We need the main board of a small classroom robot car that carries water; 300 a year. Take the middle of its underside as datum, x across and y to the rear.

Four motor brackets screw on from below at (±49.5, ±37) and (±49.5, ±84), and a switch bracket at (±30, 90). All are 1.5 mm thick and use M3 x 5 screws. The brackets' upright flanges have their inner faces at x = ±72.5. A 2 mm facing is glued on top, with windows in which the water tank, a post and the circuit boards' foam pads are glued straight to the main board, so no fixing may stand above its surface.

Equipment on top needs support from y = -101.5 to a circuit board's rear edge at y = 104. The axles are 162 mm apart and the loaded car weighs up to 1.18 kg. Water will be spilt on it. Brackets will be taken off and refitted by pupils.

The equipment sets the length: 208 mm supports it from end to end. A width of 142 mm leaves 1.5 mm to each bracket flange.

I choose 4 mm MDF, routed. It is drawn bare and still needs varnish against the spilt water. With all 11.6 N at mid-wheelbase, bending is 470 N mm / 369 mm³ = 1.3 MPa, which is low for MDF.

Wood screws would strip after a few refits in 4 mm, so each of the ten points takes a steel M3 tee nut, pressed in from above. The 4.5 mm hole grips its 4.6 mm knurled barrel. A recess 13 mm across and 0.9 mm deep sinks the 12 x 0.8 mm flange 0.1 mm below the surface, so the facing lies flat. The screw pulls the flange down onto the board. An M3 x 5 through the bracket reaches 3.5 mm up and stops short of the facing.

There is also a spare 3.5 mm hole at (63, 2).

The part in CadQuery (millimetres):

```python
"""Deck."""

import cadquery as cq

CORNERS = {"front left": (1, -1), "front right": (-1, -1), "rear left": (1, 1), "rear right": (-1, 1)}
DECK_L, DECK_W, DECK_T = 208, 142, 4
DECK_CORNER = 1
SPARE_HOLE, SPARE_AT = 3.5, (63, 2)
TEE_HOLE, TEE_RECESS, TEE_SUNK = 4.5, 13, 0.9
AXLE_Y = 81
MOUNT_X = -20.5
BRACKET_X, BRACKET_Y = 74, AXLE_Y + MOUNT_X  # outer face, middle
EAR_HOLES = [(-24.5, -23.5), (-24.5, 23.5)]
PANEL_AT = (0, 98)
PANEL_HOLES = [(-30, -8), (30, -8)]

TEE_NUTS = [
    (side * (BRACKET_X + x), end * BRACKET_Y + side * y) for side, end in CORNERS.values() for x, y in EAR_HOLES
] + [(PANEL_AT[0] + x, PANEL_AT[1] + y) for x, y in PANEL_HOLES]


deck = (
    cq.Workplane("XY")
    .box(DECK_W, DECK_L, DECK_T, centered=(True, True, False))
    .edges("|Z")
    .fillet(DECK_CORNER)
    .faces(">Z")
    .workplane(origin=(0, 0, DECK_T))
    .pushPoints([SPARE_AT])
    .hole(SPARE_HOLE)
    .pushPoints(TEE_NUTS)
    .cboreHole(TEE_HOLE, TEE_RECESS, TEE_SUNK)
)

result = deck
```
